This deck joins the base of a guide robot to its column. Datum: the robot's axis and the deck's top face; y points back.

- Below: four spacers with M6 screws at (±101, ±42). A scanner's top lies 6 mm under the datum face.
- Above: two column profiles, each held by M5 screws from below at (±62, ±10). Their corner brackets take M5 screws from above at (±62, ±38), and a camera bracket takes M4 screws from above at (±14, −62).
- Cables with plugs rise through a 56 mm duct at (0, 48).
- Cover panels stand on all four sides, flush at radius 166.2. Each has two tabs, 16 wide, 3.3 thick and 2.8 deep, 147 to 150.3 mm out and 50 mm to either side.

A push on the head brings 44 N m, and a slap of 100 N on the stop button, 693 mm above the datum, brings 69 N m; the profiles share either. The edge shows in a dark slot. We need 1,000 a year.

Everything meets this deck from above or below, so it can be one flat disc, laser cut from aluminium 5052. Its radius of 166 keeps the edge just inside the covers. Black anodising hides that edge in the slot.

The slap is the harder load. Each profile then brings 34.5 N m, or 34.5 / 0.076 = 454 N at its brackets. The spacers stand 39 mm farther out, which bends the plate with 17.7 N m. Beside the cable duct only about 48 mm of plate carries this: 6 × 17,700 / (48 × 4²) = 138 MPa, under three quarters of the yield, which is 193 MPa in temper H32; the plate must be ordered in that temper. A 4 mm plate also stays 2 mm above the scanner.

The brackets' screws get holes for clinch nuts, 6.4 mm for M5 and 5.4 mm for M4, since nobody can hold a loose nut in the slot. The eight tab slots, 16.8 × 4.1, leave 0.4 mm all round. Three 36 mm holes lie toward the back.

The model, in build123d:

```python
"""Upper deck. z = 0 is its underside; the brief's datum, the top face, lies at z = 4."""

from build123d import *

SEAM = 0.8
TAB_X = 50
TAB_Y = 147
TAB_W = 16
TAB_T = 3.3
POST_X = 101
POST_Y = 42
UPPER_R = 166
UPPER_T = 4
DUCT_Y = 48
DUCT_D = 56
UPRIGHT_X = 62
UPRIGHT_D = 40
CORE_Y = 10
GUSSET_HOLE = 18
FISHEYE_FOOT_Y = -62
FOOT_HOLES = (-14, 14)
CUT = Mode.SUBTRACT
CLEARANCE = {2: 2.4, 2.5: 2.9, 3: 3.4, 4: 4.5, 5: 5.5, 6: 6.6}
CLINCH = {3: (4.2, 6.3, 1.5), 4: (5.4, 7.9, 2), 5: (6.4, 8.7, 2)}  # hole, body, height
SIDES = (-1, 1)
POSTS = [(s * POST_X, t * POST_Y) for s in SIDES for t in SIDES]
CORES = [(s * UPRIGHT_X, t * CORE_Y) for s in SIDES for t in SIDES]
GUSSET_FEET = [(s * UPRIGHT_X, t * (UPRIGHT_D / 2 + GUSSET_HOLE)) for t in SIDES for s in SIDES]


def holes(points, d):
    with Locations(*points):
        Circle(d / 2, mode=CUT)


FISHEYE_FEET = [(x, FISHEYE_FOOT_Y) for x in FOOT_HOLES]

with BuildPart() as part:
    with BuildSketch():
        Circle(UPPER_R)
        holes(POSTS, CLEARANCE[6])
        holes(CORES, CLEARANCE[5])
        holes(GUSSET_FEET, CLINCH[5][0])
        holes(FISHEYE_FEET, CLINCH[4][0])
        holes([(0, DUCT_Y)], DUCT_D)
        holes([(-52, 106), (52, 106), (0, 122)], 36)
        with PolarLocations(TAB_Y + TAB_T / 2, 4):
            with GridLocations(0, 2 * TAB_X, 1, 2):
                Rectangle(TAB_T + SEAM, TAB_W + SEAM, mode=CUT)
    extrude(amount=UPPER_T)

result = part.part
```
